The owner of a clockwork robot stops it with a push on the belly and starts it with a push on the back. Design the piece between.

Datum: motor's middle x = 0, body seam y = 0 (belly at y -12.5, back at 11.6), all in mm, seen in the piece's own level plane.

- Slots in belly and back: 6.6 × 0.8.
- Motor plates: inner faces at x ±3.2. Frame pillars above and below leave 0.4 of height.
- Right plate (-x): two holes, 1.3 long and 0.9 high, either side of a 0.5 bar at y 5.6.
- Left plate: slot from y -8.2 to -5.8.
- A gear crosses the plane at x 2 to 2.8, y ±4.8.
- Star wheel points cross at x 0.7 to 1.2, from y -5.6 to -0.8. Block these to stop; torque 0.3 N mm.

It must stay put at either end under about 3 N. 30,000 a year, indoors.

Everything lies in one plane 0.4 mm high, so the piece is a flat strip of 0.3 mm. Stainless 301 in spring temper lets it include its own click spring, and needs no plating where fingers touch it. A punched edge of 0.3 mm can cut the finger that pushes it, so the blanks are tumbled until no burr is left and the edges are rounded by about 0.1 mm.

A bay in the left edge, from y -6.1 to 6.5, clears gear and star. Pushed back 1.2 mm, the bay's front edge comes to y -4.9, in the way of the points. The slide stands 1.4 mm out of the belly when running and about 1.3 mm out of the back when stopped.

A lug 1.2 mm long in the left plate's 2.4 mm slot ends the travel both ways.

In the right edge, two cuts free a finger 0.9 mm wide. Its tooth, 12 mm from the root, clicks over the bar. It bends 0.5 mm, so the stress is 1.5 × 193,000 × 0.9 × 0.5/12² = 900 MPa. That is high even for this strip, so its life must be tested.

The model, in build123d:

```python
"""Stop slide. Lies flat, as it stands in the robot when the motor may run. The bay in its left edge clears the gears; pushed back, the bay's front edge
lies over the star wheel's points. It has 0.3 of play between the plates, and its finger presses it against the left plate."""

import math
from build123d import *

PLATE_T = 0.3
SLOT_PLAY = 0.1
SLIP = 0.02
HEM_Z = 12.5
WAIST_Z = 33
HEM_FRONT = 12
CHEST_FRONT = 13.5
HEM_BACK, CHEST_BACK = 10.5, 12.5
WAIST_STEP = 0.5
MOTOR_W = 6.4
MOTOR_FRONT = -8.6
MOTOR_REAR = 8.8
STOP_Z = 23.5
STOP_W = 5.8
STOP_T = 0.3
STOP_OUT = 1.4
STOP_R = 0.5
STOP_TRAVEL, STOP_EDGE, STOP_BAY, STOP_SPINE, STOP_RAMP = 1.2, -6.1, 12.6, 0.1, 0.5
STOP_LUG_Y, STOP_LUG_L, STOP_LUG_H = -7.6, 1.2, 0.7  # runs in the slot of the motor's left plate
LEAF_ROOT, LEAF_L, LEAF_W, LEAF_GAP = -7, 12, 0.9, 0.6  # a spring finger in the slide's edge, 5 N a mm
DETENT_LIFT, DETENT_RAMP, DETENT_R = 0.5, 40, 0.2  # its tooth clicks over a bar of the frame at a push of 3 N


def tan(angle):
    return math.tan(math.radians(angle))


def slope_at(at, first, second):
    """The height at a place on the line through two (place, height) points."""
    return first[1] + (second[1] - first[1]) * (at - first[0]) / (second[0] - first[0])


def front_y(z):
    """On the belly."""
    return -slope_at(z, (HEM_Z, HEM_FRONT), (WAIST_Z, CHEST_FRONT - WAIST_STEP))


def back_y(z):
    return min(CHEST_BACK, slope_at(z, (HEM_Z, HEM_BACK), (WAIST_Z, CHEST_BACK)))


INNER = MOTOR_W / 2
DETENT_Y = LEAF_ROOT + LEAF_L
STOP_SIDE = INNER - SLIP

nose, tail, half = front_y(STOP_Z) - STOP_OUT, back_y(STOP_Z) + SLOT_PLAY, STOP_W / 2
runner = MOTOR_FRONT - STOP_TRAVEL - PLATE_T
tooth = INNER + DETENT_LIFT + DETENT_R * (1 / math.cos(math.radians(DETENT_RAMP)) - 1)
flank = (tooth - half) / tan(DETENT_RAMP)
leaf_end = DETENT_Y + flank + LEAF_GAP
with BuildPart() as slide:
    with BuildSketch() as outline:
        Polygon((half, nose), (half, runner - STOP_RAMP), (STOP_SIDE, runner), (STOP_SIDE, MOTOR_REAR), (half, MOTOR_REAR + STOP_RAMP), (half, tail),
                (-half, tail), (-half, DETENT_Y + flank), (-tooth, DETENT_Y), (-half, DETENT_Y - flank), (-half, nose), align=None)
        fillet(outline.vertices().group_by(Axis.Y)[0] + outline.vertices().group_by(Axis.Y)[-1], STOP_R)
        fillet(outline.vertices().sort_by(Axis.X)[0], DETENT_R)
        with Locations((STOP_SIDE, STOP_LUG_Y)):
            Rectangle(STOP_LUG_H, STOP_LUG_L, align=(Align.MIN, Align.CENTER))
        with Locations((STOP_SPINE, STOP_EDGE)):
            Rectangle(STOP_W, STOP_BAY, align=Align.MIN, mode=Mode.SUBTRACT)
        # The cuts that free the finger
        with Locations((LEAF_W + LEAF_GAP / 2 - half, (LEAF_ROOT + leaf_end) / 2)):
            SlotOverall(leaf_end - LEAF_ROOT, LEAF_GAP, rotation=90, mode=Mode.SUBTRACT)
        with Locations((LEAF_W + LEAF_GAP / 2 - half, leaf_end)):
            Rectangle(STOP_W, LEAF_GAP, align=Align.MAX, mode=Mode.SUBTRACT)
    # Drawn with square edges; the blank is tumbled until it has no burrs and its edges are rounded by about 0.1
    extrude(amount=STOP_T / 2, both=True)

result = slide.part
```
